- Passes clamping force and thrust between a ball screw and the inner rings of its two bearings. One goes ahead of the bearings, one behind.
- Screw: 10 mm journal, 28 mm long, with a 12 mm shoulder in front. It carries this part twice, two bearings of 8 mm and a locknut of 8 mm, and the stack ends level with the journal.
- Inner ring: 10 mm bore, 15.1 mm outside.
- Housing: 21 mm bore round both places, standing still.
- The locknut's radial M3 set screw, 5.75 mm from its front face, must clear a fixed ring that ends 6 mm behind the bearings.
- Thrust 1,357 N peak, at up to 3,000 rpm.
- 2,000 a year.

The journal leaves 28 - 16 - 8 = 4 mm, so two equal spacers are 2 mm long each. Any error in parallelism tilts a bearing ring. They are turned and parted from C45, then ground parallel.

The screw's shoulder is only 12 mm across and would touch a narrow edge of the ring. At 14 mm outside, the front spacer gives about 52 mm² of contact on the ring: 1,357 N is 26 MPa there, and 40 MPa on the screw's shoulder. It also stays inside the ring's 15.1 mm, clear of everything that stands still.

The rear spacer moves the locknut back. Its M3 hole then starts 6.25 mm behind the bearings, just clear of the fixed ring, and a key can reach the set screw.

The bore is 10.05 mm, to slide over the journal. One face has its edges broken by 0.3 mm.

The part in CadQuery (millimetres):

```python
"""Spacer."""

import cadquery as cq

FINE_EDGE = 0.3
SPACER_D, SPACER_BORE, SPACER_L = 14, 10.05, 2

spacer = (
    cq.Workplane("XY")
    .circle(SPACER_D / 2)
    .circle(SPACER_BORE / 2)
    .extrude(SPACER_L)
    .faces(">Z")
    .edges()
    .chamfer(FINE_EDGE)
)

result = spacer
```
